Design the bottom tie of a garden cart's front axle; 30,000 a year. The datum is the steering pivot's axis, x forward, y sideways.

A 19 mm steel bush on that axis passes through the piece. Upright king-pin tubes, 28 mm outside, pass through at y = ±160 and are fixed to it. Two legs of 30 × 6 mm bar stand on top, outer faces at y = ±180. M8 bolts at x = -10, y = ±100 hold two stays.

On bumps the wheels try to spread the ends with about 2 kN. At full steering lock a stop plate strikes from behind with about 4 kN, along a line 26 mm behind the axis, between 36 and 59 mm to either side. It overlaps your top 4 mm. Turning tyres need everything kept inside y = ±185.

All the interfaces lie in one plane, so a flat plate does it: 5 mm S355, pierced and then blanked, with no bends. The pull is taken where least metal is left, beside the 28.25 mm king-pin holes. Some 74 mm² remains there, and 2 kN gives 27 MPa.

The rear edge is straight at 26 mm behind the axis, so the stop plate lands flat along 23 mm at either lock. With 4 mm of overlap, 4 kN presses at about 43 MPa, which won't bruise the edge.

The plate is 360 mm long and ends flush with the legs, clear of the tyres. Its front edge widens round the pivot and the king pins and is drawn in between them. The centre hole is 19.25 mm, an easy fit on the bush. The beam is welded to legs and tubes and powder coated with them.

CAD program (FreeCAD, mm):

```python
"""Axle beam."""

import FreeCAD as App
import Part
from FreeCAD import Vector

FRONT_X = 362
SIDES = (-1, 1)
M8_HOLE = 9
ARCH_T = 6
ARCH_Y = 180
AXLE_HOLE = 19.25
SLEEVE_D = 28
SLEEVE_HOLE = 28.25
BEAM_BACK = 26
BEAM_WAIST = 6
BEAM_EYE = 20
BEAM_T = 5
KINGPIN_Y = ARCH_Y - ARCH_T - SLEEVE_D / 2
STAY_X = FRONT_X - 10
STAY_Y = 100


def mirrored(half):
    """Corners on the +y side, followed by their mirror image."""
    return [*half, *[(x, -y, *r) for x, y, *r in reversed(half) if y]]


BEAM_OUTLINE = mirrored([(-BEAM_BACK, 140, 20), (-BEAM_EYE, ARCH_Y, 7), (BEAM_EYE, ARCH_Y, 7), (BEAM_EYE, 150, 12), (BEAM_WAIST, 132, 12), (BEAM_WAIST, 80, 20), (BEAM_EYE, 40, 20)])
BEAM_HOLES = [(0, 0, AXLE_HOLE), *[(x, s * y, d) for x, y, d in ((STAY_X - FRONT_X, STAY_Y, M8_HOLE), (0, KINGPIN_Y, SLEEVE_HOLE)) for s in SIDES]]

points = [Vector(x, y, 0) for x, y, r in BEAM_OUTLINE]
plate = Part.Face(Part.makePolygon(points + points[:1])).extrude(Vector(0, 0, BEAM_T))
for x, y, r in BEAM_OUTLINE:
    middle = Vector(x, y, BEAM_T / 2)
    corner = min(plate.Edges, key=lambda e: e.CenterOfMass.distanceToPoint(middle))
    plate = plate.makeFillet(r, [corner])

for x, y, d in BEAM_HOLES:
    plate = plate.cut(Part.makeCylinder(d / 2, BEAM_T, Vector(x, y, 0)))

result = plate
Part.show(result)
```
